An ultrasonic converter vibrates inside a thin steel can. The can rides on two O-rings, and your part closes it below the lower one, so that the can can't slide off.

Datum: the underside of your part, on the common axis. The can's bore is 60.5 mm and its wall 1.5 mm, with two opposite holes for M4 × 8 screws at z = 4. The O-ring, 54 mm inside and 4 mm thick, rests on your part at z = 8. Through the middle passes the vibrating body, 38 mm in diameter up to z = 8.6, where it widens to 54 mm. Nothing may touch it.

Hoses may pull on the can with 50 N, and cooling air inside it, at up to 1.5 bar, pushes it up and off the body. Dry inside, wiped outside; 100 a year.

The ring has to fill the can but stay clear of a body that vibrates at 20 kHz. I give it an outside diameter of 60.2 mm, which slides into the can, and a bore of 41 mm, which leaves 1.5 mm all round the body. At 8 mm thick its top carries the O-ring and, with no load on the can, lies 0.6 mm below the wider part.

Two M4 threads enter the rim at mid-thickness. The ring is 9.6 mm wide there, and an 8 mm screw goes about 6.3 mm into it, so its tip stops about 3 mm before the bore.

It is laser-cut from 8 mm 304 plate, and the threads are cut in a jig. If the can's vent clogs, the air pushes with 0.15 MPa × 2875 mm² = 431 N, and the hoses add 50 N. That is 241 N a screw: 31 MPa of shear in an M4 core of 7.75 mm², and 40 MPa on the can's 1.5 mm wall. Both are slight for stainless steel.

The same push squeezes the lower O-ring and takes up part of the 0.6 mm between the ring and the wider part of the body. I haven't worked out how much. Before the batch is cut, take a first can that isn't wired yet, plug its vent, put 1.5 bar into it and pull it upward with 50 N, and check with a continuity tester that the ring doesn't touch the body.

The model, in CadQuery:

```python
"""Can ring."""

import cadquery as cq

CAN_D = 63.5
CAN_T = 1.5
CAN_RING = (41, 8)


def make_can_ring(inside, t, screwed=False):
    part = (
        cq.Workplane("XY")
        .circle(CAN_D / 2 - CAN_T - 0.15)
        .circle(inside / 2)
        .extrude(t)
    )
    if screwed:
        screw = (
            cq.Workplane("XZ", origin=(0, 0, t / 2))
            .circle(4 / 2)
            .extrude(CAN_D / 2, both=True)
        )
        part = part.cut(screw)
    return part


result = make_can_ring(*CAN_RING, screwed=True)
```
